A servo motor drives a strain-wave reducer through this coupling piece, and a shaft seal between them runs on it. Measured from the motor's face, the shaft is 19 mm in diameter and 35 mm long, with a 6 mm key whose top lies 12 mm from the axis and an M5 thread in its end. The seal, for a 35 mm shaft, sits from 7 to 14 mm. The reducer's input hub lies flat against the shaft's end; it has four M4 clearance holes on a 27 mm circle and a central M5 screw that pulls it to the shaft. A 35 mm recess in the hub, 5 mm deep, fits over the end of this piece and centres the hub on it. The piece passes 5.7 N m at 4,500 rpm. It is pushed through the seal from the reducer's side, with grease behind the lip. We need 1,500 a year.

The torque is small: 5.7 N m puts about 600 N on the key. What wears is the surface under the seal's lip, which runs at 8 m/s. So I choose C45, turned, then induction hardened and ground to 35 mm. Only the first 14 mm from the motor's end are hardened, so that the thin walls round the screw threads stay tough; the grinding runs on to the other end, where the hub's recess fits over it.

The sleeve is 31 mm long. It starts 4 mm clear of the motor's face and ends flush with the shaft, so the hub bears on both and the central screw sets its depth.

The end that enters the seal first has a 25° cone from 32 mm up to full diameter, 3.2 mm long. It opens the lip instead of folding it, and it ends before the place where the lip runs.

The bore is 19 mm with a broached keyway right through. Four M4 threads, 9 mm deep, stand in the other end; on the 27 mm circle they have 2 mm of steel toward the bore and 2 mm toward the outside.

CAD program (CadQuery, mm):

```python
"""Coupling sleeve from motor to reducer. z = 0 is its coned end, 4 mm from the motor's face; z rises toward the reducer."""

import math
import cadquery as cq

FIT = 0.02
LEAD = 0.5                          # lead-in chamfers
SEAL_LEAD = 25                      # degrees of the cone that leads a shaft into its lip seal
PITCH = {3: 0.5, 4: 0.7, 5: 0.8, 6: 1, 8: 1.25, 12: 1, 25: 1.5}
DRILL_POINT = 140

# servo
shaft = 19
shaft_l = 35
key = 6
key_top = 12                        # from the axis

ADAPTER_GAP = 4                     # servo face to adapter

# adapter
d = 35
circle = 27
screw = 4
nose = 32                           # small end of the lead-in cone, DIN 3760
length = shaft_l - ADAPTER_GAP      # flush with the shaft's end


def lean(length, angle):
    return length * math.tan(math.radians(angle))


def turned(profile):
    """Revolves (radius, height) points about the z axis."""
    return cq.Workplane("XZ").polyline(profile).close().revolve(360, (0, 0), (0, 1))


def tapped(screw, depth):
    """Cutter for a blind tapped hole, drilled down from z = 0."""
    r, core = screw / 2, round(screw - PITCH[screw] + 0.01, 1) / 2
    drill_depth = depth + 2.5 * PITCH[screw]
    tip = drill_depth + lean(core, 90 - DRILL_POINT / 2)
    return turned([(0, 1), (r, 1), (r, -depth), (core, -depth), (core, -drill_depth), (0, -tip)])


r, bore = (d - FIT) / 2, shaft / 2
cone = lean(r - nose / 2, 90 - SEAL_LEAD)
adapter = turned([(bore, 0), (nose / 2, 0), (r, cone), (r, length - LEAD), (r - LEAD, length), (bore, length)])

# keyway
adapter = adapter.cut(cq.Workplane("XY").box(key_top + 0.2, key, length, centered=(False, True, False)))

# wave generator threads
thread = tapped(screw, 2 * screw + 1).translate((circle / 2, 0, length))
for angle in (45, 135, 225, 315):
    adapter = adapter.cut(thread.rotate((0, 0, 0), (0, 0, 1), angle))

result = adapter
```
